This piece closes the rear end of a hospital robot's white skin. Heights are from the floor, widths from the centreline, lengths from the robot's middle.

- It meets the side panels at 245 mm, flush with their outside: 510 wide, top at 315.
- It stays above a lip whose top is at 67, and within the lip's rear edge at 303. From ±117 outward, a tongue on the lip rises behind it to 72, with its outside at 296 and ±251.
- The deck's end, 408 wide over its seal, lies in the top and reaches 288.5.
- Four M5 threads wait at ±47.5, 87 and 295 high, on faces at 297.
- Hands must reach a control recess behind it, 300 wide, from 146 to 275 high.
- A charging block, 96 x 30, comes through, centred 112 high.
- Four sensor sleeves of 17 mm diameter sit at ±143 and ±208, 116 high.
- It is wiped with disinfectant daily.
- 50 a year. The front end has the same outer shape with other openings.

Fifty rear and fifty front pieces of one outer shape justify a simple forming tool, so I vacuum-form ABS and rout each end's openings afterwards. The wall is 3 mm, which fills the space from the screw faces at 297 to an outside at 300.

Top and flanks have 3 degrees of draft, widening to the full 510 at the open edge, where the side panels meet it. The upright corners are R50 and the rim R8, easy to wipe.

The main opening is 296 wide and ends at 274, a little smaller than the recess, so it hides the raw sheet edges. Below it a 99 mm wide bay leaves 1.5 mm beside and below the charging block. Screw holes are 6.6 mm, to take up the frame's tolerance, and sensor holes 17.6. A notch in the top takes the deck.

The weak spot is the strip between the bay and the lower screw holes: only about 5 mm.

CAD program (FreeCAD, mm):

```python
"""Rear cap."""

import math

import FreeCAD as App
import Part
from FreeCAD import Vector

WIDTH, LENGTH = 510, 600
CORNER_R, RIM_R, SKIN = 50, 8, 3
SHELL_LOW, SHELL_TOP = 68.5, 315
CAP_DEPTH = 55
CAP_DRAFT = 3  # on the caps' tops and flanks
SHELL_SCREW_X, SHELL_SCREW_Z = 47.5, (87, 295)
SHELL_HOLE = 6.6
HATCH_W, HATCH_Z, HATCH_R, DOCK_PLAY = 296, (146, 274), 4, 1.5  # opening for the rear panel and the dock block
SONAR_X = (143, 208)
SONAR_Z = 116
SONAR_HOLE_D = 17.6
DECK_L = 577
DECK_TONGUE_W = 408
NOTCH_W, NOTCH_Y = DECK_TONGUE_W, (LENGTH - DECK_L) / 2  # in the caps' tops
DOCK_W = 96
DOCK_H = 30
DOCK_Z = 112
X = Vector(1, 0, 0)
Y = Vector(0, 1, 0)
Z = Vector(0, 0, 1)
BOTH = (1, -1)


def both_sides(points):
    """The points and their mirror images in x."""
    return [(s * x, y) for x, y in points for s in BOTH]


def outline(points):
    return Part.Face(Part.makePolygon([*points, points[0]]))


def symmetric(half):
    """A closed outline from its right half."""
    return [*half, *[(-x, y) for x, y in reversed(half)]]


def cap_form(inset=0, low=SHELL_LOW, depth=CAP_DEPTH):
    """The solid shape of an end cap, inset from its outside. Its end face is at y = 0."""
    lean = math.radians(CAP_DRAFT)
    side = lambda y: WIDTH / 2 - inset / math.cos(lean) + (y - CAP_DEPTH) * math.tan(lean)
    roof = App.Placement(Vector(0, CAP_DEPTH, SHELL_TOP - inset / math.cos(lean)), App.Rotation(X, CAP_DRAFT))

    plan = symmetric([(side(inset), inset), (side(depth), depth)])
    form = outline([Vector(x, y, low) for x, y in plan]).extrude(Z * (SHELL_TOP + RIM_R - low))
    corners = [e for e in form.Edges if e.BoundBox.ZLength > 1 and e.CenterOfMass.y < inset + 1]
    form = form.makeFillet(CORNER_R - inset, corners)

    above = Part.makeBox(2 * WIDTH, 4 * CAP_DEPTH, CAP_DEPTH, Vector(-WIDTH, -2 * CAP_DEPTH, 0))
    form = form.cut(above.transformed(roof.toMatrix()))
    rim = [e for e in form.Edges if e.BoundBox.ZMin > SHELL_TOP - 10 and e.CenterOfMass.y < depth - 1]
    return form.makeFillet(RIM_R - inset, rim)


def cap_blank():
    """Both caps come off one tool; the deck's tongue lies in the notch of the top."""
    cap = cap_form().cut(cap_form(SKIN, SHELL_LOW - 10, CAP_DEPTH + 10))
    notch = Part.makeBox(NOTCH_W, CAP_DEPTH, 2 * RIM_R, Vector(-NOTCH_W / 2, NOTCH_Y, SHELL_TOP - RIM_R))
    return cap.cut(notch)


SHELL_SCREWS = both_sides([(SHELL_SCREW_X, z) for z in SHELL_SCREW_Z])
SONARS = [(x, SONAR_Z) for x in sorted(s * x for x in SONAR_X for s in BOTH)]


def hatch_opening():
    """The mouth of the recess, with a bay below for the dock block."""
    bay, sill = DOCK_W / 2 + DOCK_PLAY, DOCK_Z - DOCK_H / 2 - DOCK_PLAY
    points = symmetric([(bay, sill), (bay, HATCH_Z[0]), (HATCH_W / 2, HATCH_Z[0]), (HATCH_W / 2, HATCH_Z[1])])
    hatch = outline([Vector(x, 0, z) for x, z in points]).extrude(Y * (2 * SKIN))
    return hatch.makeFillet(HATCH_R, [e for e in hatch.Edges if e.BoundBox.YLength > SKIN])


openings = [hatch_opening()]
openings += [Part.makeCylinder(SHELL_HOLE / 2, 2 * SKIN, Vector(x, 0, z), Y) for x, z in SHELL_SCREWS]
openings += [Part.makeCylinder(SONAR_HOLE_D / 2, 2 * SKIN, Vector(x, 0, z), Y) for x, z in SONARS]

result = cap_blank().cut(openings).removeSplitter()
Part.show(result)
```
